Job: hold the upper idler of a robot's belt lift, and let a fitter tension the belt by raising the idler.

Origin at the idler's axis with the belt at its free length; x across, z up. The column offers two flat seats from |x| = 60 to 84 with an open channel between. They have M6 threads at x = ±74, z = 10 and 38. The belt runs 17 mm in front of the seats. The idler turns on an M10 bolt, which goes on into a nut block in the channel; a jack screw pulls that block upward, 10 mm behind the seats.

Each strand gets 1,200 N, which takes up to 4.9 mm of rise. The belt must go on slack. In service a strand reaches 1,730 N. The idler's flange starts 7.5 mm in front of the seats.

A plastic finger guard must move with the idler; it has holes for M4 at x = ±12, z = -55.5. The rails end at z = -8 and the lid is at z = 56. 200 a year.

A flat plate across the channel does everything, so it is cut by laser from 6 mm steel and zinc plated. The guard's two M4 holes are tapped in a jig; no hole needs a close fit. It leaves 1.5 mm to the idler's flange.

Four slots, 6.6 mm wide, let the plate go 6 mm up and 2 mm down from the free position. That covers the 4.9 mm of rise and the slack for fitting. Beside such a slot an M6 head bears on only about 18 mm², which would dent aluminium, so the plate is steel. But at the usual 10 N m a head presses with some 9 kN, and 500 MPa dents this steel too. Each of the four screws therefore needs a washer 12 mm across, which bears on about 38 mm² and brings that down to 240 MPa.

At worst the idler is pulled down by 2 x 1,730 = 3,460 N, 27 mm in front of the jack screw. That twists each side by up to 47 N m. A section 55 x 6 mm sees about 75 MPa in shear, against some 135 at yield.

The sides reach from z = -5 to 50. That clears the rails by 1 mm with the plate lowest, and the lid by 1.1 mm at a rise of 4.9 mm. A 40 mm tongue goes down to z = -62 and carries the guard.

The part in CadQuery (millimetres):

```python
"""Idler plate. Its slots let it be drawn up to tension the belt.
It is drawn where it sits in the robot: the idler's axis is at z = 1613, the seats are at y = -100, and the front looks to -y."""

import cadquery as cq

CLEARANCE = {2: 2.4, 2.5: 2.9, 3: 3.4, 4: 4.5, 5: 5.5, 6: 6.6, 8: 9, 10: 11}
RAIL_X = 74
RAIL_SEAT = -100
IDLER_Z = 1613
IDLER_SLACK, IDLER_TAKE_UP = 2, 6  # the idler's way down and up from where the belt has its free length
NIP_LOW = 62
THICK = 6


def mirrored(half):
    """A whole outline from its +x half."""
    return [*half, *((-x, z) for x, z in reversed(half))]


def facing_front(y):
    """A workplane at the idler's height whose x and y are the product's x and z."""
    return cq.Workplane("XZ", origin=(0, y, IDLER_Z))


outline = mirrored([(20, -NIP_LOW), (20, -24), (60, -5), (84, -5), (84, 50)])

plate = facing_front(RAIL_SEAT).polyline(outline).close().extrude(THICK)
plate = plate.edges("|Y").edges(">>Z[1]").fillet(8)
plate = plate.edges("|Y").edges("<Z").fillet(5)
plate = plate.edges("|Y").edges("<X or >X").fillet(3)

slots = (
    facing_front(RAIL_SEAT)
    .center(0, 24 + (IDLER_SLACK - IDLER_TAKE_UP) / 2)
    .rarray(2 * RAIL_X, 28, 2, 2)
    .rect(6.6, CLEARANCE[6] + IDLER_SLACK + IDLER_TAKE_UP)
    .extrude(THICK)
    .edges("|Y")
    .fillet(3.2)
)

# Threads are plain at the major diameter.
result = (
    plate.cut(slots)
    .copyWorkplane(facing_front(RAIL_SEAT - THICK))
    .pushPoints([(0, 0)])
    .hole(CLEARANCE[10])
    .pushPoints([(12, 6.5 - NIP_LOW), (-12, 6.5 - NIP_LOW)])
    .hole(4)
)
```
